This is the body of a robot's wrist joint: it holds reducer, motor and electronics in line, and the neighbouring link plugs into its side. Zero is where the two axes cross; plus runs toward the electronics. The reducer's 73 mm flange seats at −34.5 mm on six M4 screws on a 65 mm circle, with a 50 mm body beyond it. A 32 × 4 mm seal starts at −26 mm, a 37 × 7 mm bearing ends at −14 mm, and the 60 mm stator stands at −8.5 mm. A 76.2 mm rear plate seats at 10 mm, with M3 screws on a 68 mm circle at 85°, 195° and 325°. The cap's rim tilts 15° through 34 mm. The link that the joint turns starts at −60 mm, 0.5 mm from the front face. The side link's spigot is 73.93 mm across and 8 mm long, its socket ending 57.5 mm out, with eight radial M3 screws and a 3 mm dowel. A silicone band covers the screws, on a seat 81 mm across and 8 mm wide. Wires need a 25 mm wide way from there to the electronics. Behind the spigot their loop needs 9 mm of depth, and 12 mm where its tail passes under it. Torque reaches 36 N m; output is 1,500 a year.

Reducer, bearing and stator must share one axis, so they sit in one piece, and their bores are milled in line. The shape is a T of an 84 mm barrel and an 83 mm neck with a soft blend, which lets the side link have the same outside as the joint.

A356 by gravity die casting suits 1,500 a year. A sand core forms the hollow port and the wire channel. Both open straight through the port, so a steel core could be pulled too, but it would need draft, which their walls don't have. Machining then opens the bores from the ends, and the outside is painted.

Between reducer and motor a bulkhead holds the seal and the front bearing, so the grease stays on its own side. The wall is 5.3 mm round the reducer's flange and 3.5 mm round the electronics, or 2.5 mm between them and the port's hollow, ample for 36 N m. The side socket is 74 mm with a thinner lip of 3.5 mm. Countersinks keep the eight screw heads below its surface, and an open slot takes the dowel. The back has a scoop 1.2 mm deep, which leaves 2.3 mm of wall at its thinnest.

CAD program (build123d, mm):

```python
"""Small housing."""

import math
from types import SimpleNamespace
from build123d import *

PITCH = {2.5: 0.45, 3: 0.5, 4: 0.7, 5: 0.8, 6: 1, 8: 1.25}
CLEAR = {2.5: 2.9, 3: 3.4, 4: 4.5, 5: 5.5, 6: 6.6, 8: 9}
DOWEL_PLAY = 0.02
LEAD_IN = 0.5
SEAM_GAP = 0.5  # between a socket's end and its neighbour
HEAD_SUNK = 0.2  # seam screws lie this far under the band
BULKHEAD = (-26, -14)
SEAL_WIDTH = 4
BEARING_WIDTH = 7
STACK_FOOT = -8.5  # the stator's iron stands here
PLATE_THICK = 11
PLATE_SPIGOT = 3
PLATE_SKEW = 10  # degrees: one of its screws is out of step, so that the plate fits one way only
WHEEL_DROP = 3.5  # the shaft's end, below the deck
TRACK_RISE = 8.5  # the encoder tracks, above the deck
RING_HUB = 5
TUBE_RISE = TRACK_RISE + RING_HUB
LOOP_ROOM = (12, 9)  # deep in the side port, from the spigot's end: where the lead's tail passes under the loop, and elsewhere
SCOOP_DEPTH = 1.2


def joint_size(**sizes):
    j = SimpleNamespace(**sizes)
    j.r = j.d / 2
    j.front = -j.out + SEAM_GAP  # the housing's front face
    j.root = j.port - j.band  # where the port's lip begins
    j.lip_r = j.r - j.band_thick
    j.spigot_r = j.socket_r - j.seam_play / 2
    j.face = -j.out - 1.5  # the reducer's output face
    j.seat = j.face + j.flange_at + j.flange_thick  # the shoulder that carries the reducer
    j.ledge = j.deck - PLATE_THICK
    j.rear_bearing = j.ledge - PLATE_SPIGOT
    j.shaft_end = j.deck - WHEEL_DROP
    j.stack_top = STACK_FOOT + j.stack
    j.web_back = j.face - j.web
    j.recess_r = j.pin_r - 1.5
    j.back = -j.out - j.band  # the output flange's back
    j.tube_top = j.deck + TUBE_RISE
    j.wire_x = j.room_r - j.wire_inset
    return j


SMALL = joint_size(  # J4 to J6
    name="Small", d=84, out=60, port=57.5, top=56, rim=34, slant=15, cap_wall=2, blend=13,
    band=8, band_thick=1.5, socket_r=37, seam_play=0.07, shoulder_r=34.5, seam_screw=(3, 8), seam_count=8, seam_row=4.3, seam_dowel=(3, 6),
    gear=14, gear_d=73, gear_body_d=56, output_d=39, gear_bore=11, race=14, flange_at=20, flange_thick=7, tilt=41,
    spline_d=50, cup_d=36, gear_length=34, cam=(6, 5), gear_screw=(4, 16), gear_circle=32.5, gear_count=6,
    web=4.5, web_r=27, output_screw=(4, 12), output_circle=12.5, output_count=6, output_dowel=(3, 8), face_ring=15,
    bearing=(25, 37), bearing_name="BEARING 6805", seal_d=32, shaft_bore=13, shaft_screw=(2.5, 10), shaft_circle=10.25, nose=-30,
    stator_d=60, stator_bore=39, stack=9, winding=4, winding_d=55.5, magnet_bore=28,
    deck=21, room_r=38.5, fold=3, plate_screw=(3, 20), plate_circle=34, plate_first=85, standoff_r=32, standoff_first=35, post_r=34.8, post_first=60, cap_screw=8,
    pin_r=28, brake_angle=120, brake_side=-1, hub_r=13.5, slip_r=18.5, slip_newtons=25, wheel_screw=(2.5, 16), spokes=3, motor_track=(16, 20.5), output_track=(10, 15),
    tube=(10, 8), tube_head=(16, 13), tube_bearing=("6700", 15), board_r=37, notch_x=28, channel=12.5, wire_inset=2.7, turn_r=7.2, anchor_r=30,
    terminal_pitch=3.5, bus_plug=(24.5, -18.5, 36),
    rated=14, peak=36, speed=360,
    motor="frameless servo motor 60 x 9, 48 V 150 W, 0.24 N m at 6000 rpm, 12 slots 10 poles, with thermistor",
    grams=dict(outer=170, inner=85, spline=50, cup=18, cam=37, stator=115, magnet=35, bearing=11, tube_bearing=2, motor_ring=12, output_ring=10))
UP, DOWN = (Align.CENTER, Align.CENTER, Align.MIN), (Align.CENTER, Align.CENTER, Align.MAX)


def polar(r, angle):
    return r * math.cos(math.radians(angle)), r * math.sin(math.radians(angle))


def circle_of(r, count, first=0):
    return [polar(r, first + 360 * k / count) for k in range(count)]


def on(z, points, flipped=False):
    """Places on the level z, looking up or down."""
    return [Pos(x, y, z) * Rot(180 * flipped, 0, 0) for x, y in points]


def broken(points):
    """An outline whose corners (u, v, c) are chamfered by c."""
    out = []
    for before, (u, v, *c), after in zip(points[-1:] + points[:-1], points, points[1:] + points[:1]):
        for q in (before, after) if c else ():
            share = c[0] / math.hypot(q[0] - u, q[1] - v)
            out.append((u + (q[0] - u) * share, v + (q[1] - v) * share))
        out += [] if c else [(u, v)]
    return out


def sketch(points, plane=Plane.XY):
    return plane * Face(Wire.make_polygon(broken(points)))


def turned(points, mode=Mode.ADD):
    """Revolves a section of (r, z) corners about z."""
    revolve(sketch(points, Plane.XZ), Axis.Z, mode=mode)


def ring(inner, outer, z0, z1):
    return [(inner, z0), (outer, z0), (outer, z1), (inner, z1)]


def drilled(d, depth):
    Cylinder(d / 2, depth, align=DOWN, mode=Mode.SUBTRACT)


def thread_depths(m, engaged):
    """How deep a blind hole is tapped and drilled for a screw that enters so far."""
    tap = round(engaged + 1.5 * PITCH[m] + 0.1, 1)
    return tap, round(tap + 1.5 * PITCH[m] + 0.2, 1)


def tapped(m, engaged):
    tap, drill = thread_depths(m, engaged)
    drilled(m, tap)
    drilled(m - PITCH[m], drill)


def loop(points):
    """A closed smooth curve through the points."""
    return Wire([Edge.make_spline(points, periodic=True, parameters=list(range(len(points) + 1)))])


def simple(points):
    with BuildPart() as part:
        turned(points)
    return part.part


def seam_places(j, r):
    return [Rot(0, 0, 360 * (k + 0.5) / j.seam_count) * Pos(r, 0, -j.seam_row) * Rot(0, 90, 0) for k in range(j.seam_count)]


def key_slot_depth(j):
    return (j.band + j.seam_dowel[0]) / 2 + 0.5


def socket_holes(j, seam):
    m = j.seam_screw[0]
    clear, mouth, through = CLEAR[m] / 2, 1.12 * m + HEAD_SUNK + 0.05, j.socket_r - j.lip_r - 0.5
    hole = simple([(0, through), (clear, through), (clear, clear - mouth + 0.05), (mouth, 0.05), (0, 0.05)])
    add([seam * p * hole for p in seam_places(j, j.lip_r)], mode=Mode.SUBTRACT)
    with Locations(seam * Pos((j.socket_r + j.lip_r) / 2, 0, 0)):
        Box(j.lip_r - j.socket_r + 1, j.seam_dowel[0] + DOWEL_PLAY, key_slot_depth(j), align=DOWN, mode=Mode.SUBTRACT)


def rim_plane(j, lift=0):
    return Plane(Pos(0, 0, j.rim) * Rot(0, -j.slant, 0)).offset(lift)


def port_seam(j):
    return Pos(j.port, 0, 0) * Rot(0, 90, 0)


def saddle(j):
    """The side port's neck, which flares into the barrel."""
    neck, count = j.r - 0.5, 48
    turns = [2 * math.pi * k / count - math.pi / 2 for k in range(count)]

    def point(t, c, s):
        far = neck + j.blend * (s * s - 0.75 * max(s, 0) ** 4)
        crease, foot = math.sqrt(j.r**2 - (neck * c) ** 2), math.sqrt((j.r - 0.4) ** 2 - (far * c) ** 2)
        r = neck + t * t * (far - neck)
        return (1 - t) ** 2 * j.root + 2 * t * (1 - t) * crease + t * t * foot, r * c, r * s

    loops = [loop([point(k / 6, math.cos(a), math.sin(a)) for a in turns]) for k in range(7)]
    hub = loop([(0, 10 * math.cos(a), 10 * math.sin(a)) for a in turns])
    return Solid(Shell([*Shell.make_loft(loops).faces(), *Shell.make_loft([loops[-1], hub], True).faces(), Face(loops[0]), Face(hub)])).fix()


def scoop(j):
    """The shallow crescent on the barrel's back."""
    fall, x = math.tan(math.radians(j.slant)), -0.45 * j.r
    tip, far = j.rim + x * fall - 0.2 * j.r, -j.r - 2
    with BuildPart() as part:
        extrude(sketch([(x, tip), (far, tip + (far - x) * fall), (far, tip + (far - x) * 0.95)], Plane.XZ), amount=j.d, both=True)
        with Locations((SCOOP_DEPTH, 0, 0)):
            Cylinder(j.r, 2 * j.d, mode=Mode.SUBTRACT)
    return part.part


def barrel(j, front, back):
    """The housing's outside, with square ends."""
    crescent = scoop(j)
    with BuildPart() as part:
        turned(ring(0, j.r, front, back))
        add(saddle(j))
        add(crescent, mode=Mode.SUBTRACT)
    return part.part


def housing_bores(j):
    """The machined inside, from the front face to the cap."""
    bearing_r, under = j.bearing[1] / 2, BULKHEAD[1] - BEARING_WIDTH
    gear_r, spline_r, seal_r, stator_r = j.gear_d / 2 + 0.2, j.spline_d / 2, j.seal_d / 2, j.stator_d / 2
    return [(0, j.front), (gear_r + LEAD_IN, j.front), (gear_r, j.front + LEAD_IN), (gear_r, j.seat), (spline_r, j.seat, LEAD_IN), (spline_r, BULKHEAD[0]),
            (seal_r, BULKHEAD[0], LEAD_IN), (seal_r, BULKHEAD[0] + SEAL_WIDTH), (seal_r - 1, BULKHEAD[0] + SEAL_WIDTH), (seal_r - 1, under), (bearing_r, under),
            (bearing_r, BULKHEAD[1], LEAD_IN), (stator_r - 1, BULKHEAD[1]), (stator_r - 1, STACK_FOOT), (stator_r, STACK_FOOT), (stator_r, j.ledge, LEAD_IN),
            (j.room_r, j.ledge), (j.room_r, j.top), (0, j.top)]


def port_room(j, r, end):
    """The cored hollow of the side port, the wires' channel from it to the boards, and the flats on the barrel that leave room for the service loop."""
    with BuildPart() as part:
        with BuildSketch(Plane.YZ):
            Circle(r)
        extrude(amount=end)
        Cylinder(j.r - 1, 2 * j.d, mode=Mode.SUBTRACT)
        high = 0.68 * j.r
        for x, low in ((j.stator_d / 2 + 3.5, BULKHEAD[1]), (j.stator_d / 2 - 7, j.stack_top + 0.5)):
            with BuildSketch(Plane.YZ.offset(x)):
                with Locations((0, (low + high) / 2)):
                    RectangleRounded(2 * j.channel + (x > j.stator_d / 2), high - low + (x > j.stator_d / 2), 4)
            extrude(amount=j.r - x)
        for deep, low, top in ((LOOP_ROOM[0], j.seat + 4, j.ledge - 4), (LOOP_ROOM[1], 0, high)):
            x = j.root - deep
            with BuildSketch(Plane.YZ.offset(x)):
                with Locations((0, (low + top) / 2)):
                    RectangleRounded(2 * math.sqrt((j.r - 1) ** 2 - x * x) + 2, top - low, 4)
            extrude(amount=j.r - x)
    return part.part


def gear_holes(j):
    return circle_of(j.gear_circle, j.gear_count, 180 / j.gear_count)


def plate_holes(j):
    return [polar(j.plate_circle, j.plate_first + 360 * k / j.fold - PLATE_SKEW * (k == j.fold // 2)) for k in range(j.fold)]


j = SMALL

outside, hollow = barrel(j, j.front, j.top), port_room(j, j.shoulder_r, j.port)
lip, socket = simple(ring(0, j.lip_r, -j.band - 1, 0)), simple([(0, -j.band), (j.socket_r, -j.band), (j.socket_r, -LEAD_IN), (j.socket_r + LEAD_IN, 0), (0, 0)])
with BuildPart() as part:
    add(outside)
    with Locations(rim_plane(j).location):
        Cylinder(j.r + 10, j.d, align=UP, mode=Mode.SUBTRACT)
    add(port_seam(j) * lip)
    add(port_seam(j) * socket, mode=Mode.SUBTRACT)
    turned(housing_bores(j), Mode.SUBTRACT)
    add(hollow, mode=Mode.SUBTRACT)
    with Locations(on(j.seat, gear_holes(j), True)):
        tapped(j.gear_screw[0], j.gear_screw[1] - j.flange_thick)
    with Locations(on(j.ledge, plate_holes(j))):
        tapped(j.plate_screw[0], j.plate_screw[1] - PLATE_THICK)
    socket_holes(j, port_seam(j))

result = part.part
```
